Small shafts in a finger exoskeleton are clamped by a nut through 3D-printed plastic links. Plastic creeps, the nut loosens and the joint goes slack. A part is needed to carry the clamping force past the plastic.

- Shaft: 2.99 mm across, passing right through.
- The clamped length is 8 mm. Of this, 5.7 to 7 mm lies inside the link.
- At one end or at both it presses on a ball bearing's inner ring, 4.3 mm outside diameter or more. It must not touch the shield around the ring.
- The link must not turn on it.
- A magnetic angle sensor works close by.
- 60 a year, six to a device.

A plain steel tube does the job: the nut squeezes metal from end to end, and the plastic only has to hold the tube. It is 8 mm long and faced to length, because that length is the clamped stack.

The bore is 3.1 mm, so the shaft slides through. The outside is knurled to 4.56 mm and pressed into a 4.5 mm seat. The knurl bites into the plastic and stops the link from turning, which a smooth press fit might not do for long.

Chamfers of 0.2 mm help it into the seat and bring the end faces down to 4.16 mm. That lies inside the smallest 4.3 mm ring, so the face bears on the ring and not on the shield.

Stainless 303 turns easily from bar, doesn't rust and is hardly magnetic, so the sensor isn't disturbed.

CAD program (CadQuery, mm):

```python
"""Knurled bush. Lies in a printed link, so that the shaft's nut clamps through steel alone."""

import cadquery as cq

SPACER_BORE = 3.1
SPACER_CHAMFER = 0.2
BUSH_D = 4.56
BUSH_L = 8

result = (
    cq.Workplane("XY")
    .circle(BUSH_D / 2)
    .extrude(BUSH_L)
    .edges("%CIRCLE")
    .chamfer(SPACER_CHAMFER)
    .faces(">Z")
    .workplane(origin=(0, 0, 0))
    .hole(SPACER_BORE)
)
```
